A belt guard on a washing machine comes off for service. Where it passes round the main bearing, its walls stop short of the machine's end plate, and the space behind the pulley stays open. Close it with a fixed part.

Coordinates in mm: x along the belt from the shaft's centre, y across, z out from the end plate.

- The guard's walls pass through (-80, ±185), (-190, ±77) and (366, ±213); their back edges are at z = 152, but from x = 70 on the wall at negative y reaches back to z = 15.
- The bearing housing is 300 across and 150 high. A rib 146 high runs beside it.
- The pulley starts at z = 215.
- From x = 366 on lies the open belt chamber. Nothing may reach it from behind.
- A nut on the guard's inner wall at (219, -204), 8.4 deep and 18.5 across corners, passes when the guard slides off.
- 40 a year.

The rib and the guard's back edge leave a narrow slot, so the part is a flat sheet lying on the rib at z = 146. In 2 mm DC01 it ends at 148, just below the guard's edge and the top of the housing.

Its outline follows the guard's walls 3 mm inside them, so the guard slides off without rubbing. A 300.3 mm hole fits the housing closely enough to weld.

At x = 363 the sheet folds down 146 mm to the end plate. Without that flange a hand could pass under the sheet into the belt chamber. A 26 mm hole centred on the wall line cuts a notch in the edge, and the nut passes through it. With the guard on, the notch is 13 mm deep and 26 mm wide. By itself it would let a finger from under the sheet reach the running belt about 80 mm away, where ISO 13857 asks for 120 mm.

So a three-sided chute of the same sheet stands under the notch, from the end plate up to the sheet, open only toward the guard's wall. It is 32 mm wide inside, and its back is 16 mm from the wall, 3 mm clear of the end of the guard's bolt. Its sides stop 3 mm short of the wall, too narrow for a finger. That leaves the 15 mm slot under the guard's back edge as the way in, and from there the pulley is 200 mm away. Once the bolt is out, the nut slides up the chute and through the notch.

Both pieces are laser-cut. The sheet is folded once and the chute twice, then the chute is welded under the sheet, and the whole is welded in place and painted.

CAD program (CadQuery, mm):

```python
"""Guard back."""

from math import hypot, sqrt
import cadquery as cq

weld_gap = 0.15
gusset_h = 146
boss_d = 300
sheet_t = 2
back_gap = 3
guard_head = [(-80, 185), (-190, 77), (-190, -77), (-80, -185)]
guard_hip = (1025, 255, 290)
bulkhead = [(366, -213), (366, 213)]
bracket_bolts = [(300, 85), (300, 275)]
chute_depth = 16  # from the guard's wall; the bolt ends 13 inside it

back_x = bulkhead[0][0] - back_gap  # inner face of the flange
bend_x = back_x - sheet_t  # the bend starts here
bend_z = gusset_h - sheet_t


def half_width(x):
    """Half the width of the inset outline at x, between the head and the bulkhead."""
    (x0, y0), (x1, y1) = guard_head[0], bulkhead[1]
    slope = (y1 - y0) / (x1 - x0)
    return y0 + slope * (x - x0) - back_gap * hypot(1, slope)


def bend_point(r):
    """The middle of the bend's arc of radius r."""
    return bend_x + r * sqrt(0.5), bend_z + r * sqrt(0.5)


plate = (
    cq.Workplane("XY", origin=(0, 0, gusset_h))
    .polyline(guard_head + bulkhead)
    .close()
    .offset2D(-back_gap, "intersection")
    .extrude(sheet_t)
    .cut(
        cq.Workplane("XY", origin=(bend_x, 0, 0))
        .box(50, 500, 2 * gusset_h, centered=(False, True, False))
    )
)

bend = (
    cq.Workplane("XZ")
    .moveTo(bend_x, gusset_h)
    .lineTo(bend_x, gusset_h + sheet_t)
    .threePointArc(bend_point(2 * sheet_t), (back_x + sheet_t, bend_z))
    .lineTo(back_x, bend_z)
    .threePointArc(bend_point(sheet_t), (bend_x, gusset_h))
    .close()
    .extrude(half_width(bend_x), both=True)
)

flange = cq.Workplane("XY", origin=(back_x, 0, 0)).box(
    sheet_t, 2 * half_width(back_x), bend_z, centered=(False, True, False)
)

# the bolt's place along the guard's wall
wall_x, wall_y = guard_head[-1]
along_x, along_y = guard_hip[0] - wall_x, -guard_hip[1] - wall_y
reach = bracket_bolts[0][0] / hypot(along_x, along_y)
bolt = (wall_x + reach * along_x, wall_y + reach * along_y)

# the chute keeps fingers under the sheet out of the notch; it is open toward the guard's wall
wall = cq.Plane(origin=(*bolt, 0), xDir=(along_x, along_y, 0), normal=(0, 0, 1))
chute_inside = (
    cq.Workplane(wall)
    .rect(2 * chute_depth, 2 * chute_depth)
    .extrude(gusset_h)
    .edges("|Z")
    .fillet(sheet_t)
)
chute = (
    cq.Workplane(wall)
    .rect(2 * (chute_depth + sheet_t), 2 * (chute_depth + sheet_t))
    .extrude(gusset_h)
    .edges("|Z")
    .fillet(2 * sheet_t)
    .cut(chute_inside)
    .cut(cq.Workplane(wall).moveTo(0, back_gap - 50).rect(100, 100).extrude(gusset_h))
)

boss_hole = cq.Workplane("XY").circle(boss_d / 2 + weld_gap).extrude(2 * gusset_h)
nut_hole = cq.Workplane("XY").pushPoints([bolt]).circle(26 / 2).extrude(2 * gusset_h)  # passes a weld nut

result = plate.union(bend).union(flange).union(chute).cut(boss_hole).cut(nut_hole)
```
